A drone's nose cover is shut on a tray and two frame rails. This part seals that joint; the cover's rear edge, which lies on a raised deck, has its own seal.

Datum: x from the middle, y rearward, in mm.

- The cover's rim is 2.5 wide. Its outer corners on each side are (70, -100), (80, -127), (118, -127), (164, -90) and (164, 128).
- The deck reaches x = ±157. Beside it the joint lies 2 mm lower, on the rails, whose tops run from x = 145 to 165. The rails begin at y = -22; ahead of them the joint lies on the tray's rim, which ends at y = -26 and leaves a 4 mm gap, open from below.
- The shut joint is 1.4 mm high.
- The part must stay with the cover when that is lifted off.
- Water, dust and pesticide from outside; the cover comes off for service only.
- 400 a year.

The joint is flat and 1.4 mm high, so 2 mm foam sheet, squeezed by 0.6 mm or 30%, fills it. A steel-rule die cuts the whole outline in one stroke, which leaves no butt joints at the front corners.

The band is 6.5 mm wide and starts 0.5 mm inside the rim's outer edge, so it doesn't show or peel there. It covers 2 mm of the 2.5 mm rim, and the rest reaches inward over the tray or rail.

It is an open U, 327 mm wide and 254 long. Along the sides its inner edge is at x = 157, against the deck's edge, so it lies flat on the rails and never climbs the 2 mm step. Across the back it is left out, because the seal there lies at the deck's level. It is glued under the cover's rim.

The deck's edge sets the band's width. A 6 mm band would end at x = 157.5 and leave a slot beside the deck, 0.5 mm wide and at least 1.4 mm high, open to the outside at both rear corners, and from below over the 4 mm gap between tray and rail. A band wider than 6.5 mm would be no better: the cover comes down from above, so foam that reached inside x = 157 would land on the deck's top, 2 mm up, and be held off the rail beside it.

To meet the edge in spite of tolerances, the foam is first laid round the deck with its glued face up, and the cover is lowered onto it and picks it up. At the rear corners the deck's own seal must reach x = 157.5, so that it laps this one by 0.5 mm.

Over the 4 mm gap the foam has no floor, so it isn't squeezed there and only touches the deck's edge. Once the tray is screwed on, the gap is therefore filled with silicone sealant from the deck's edge out to x = 164, level with the rail's top, which sets before the foam is laid. The silicone stays on the frame when the cover comes off for service; if the tray or the deck is taken off, it is cut and laid anew.

The model, in FreeCAD:

```python
"""Nose gasket. Foam under the cover's rim, squeezed onto tray and rails; the part that it leaves out at the rear is squeezed onto the deck."""

import FreeCAD as App
import Part
from FreeCAD import Vector

Z = Vector(0, 0, 1)
NOSE_GASKET_T = 2
DECK_X = 157
NOSE_FRONT = [(70, -100), (80, -127), (118, -127), (164, -90)]
NOSE_REAR = [(164, 128), (116, 128), (90, 102)]


def mirrored(half):
    """A whole outline from its half at +x."""
    return [*half, *[(-x, y) for x, y in reversed(half)]]


def inset_outline(points, inset):
    """The corners of a counterclockwise polygon, moved in square to its sides."""
    line = [Vector(x, y, 0) for x, y in points]
    normals = [Z.cross(b - a).normalize() for a, b in zip(line, [*line[1:], line[0]])]
    return [p + (a + b) * (inset / (1 + a.dot(b))) for p, a, b in zip(line, [normals[-1], *normals], normals)]


def plate(points, thickness):
    """A flat plate on z = 0 with the given corners."""
    return Part.Face(Part.makePolygon([*points, points[0]])).extrude(Z * thickness)


rim = mirrored([*NOSE_FRONT, *NOSE_REAR])
gasket = plate(inset_outline(rim, 0.5), NOSE_GASKET_T)
gasket = gasket.cut(plate(inset_outline(rim, 7), NOSE_GASKET_T))  # the sides reach in to the deck's edge
gasket = gasket.cut(Part.makeBox(2 * DECK_X, 130, NOSE_GASKET_T, Vector(-DECK_X, 0, 0)))

result = gasket.removeSplitter()
Part.show(result)
```
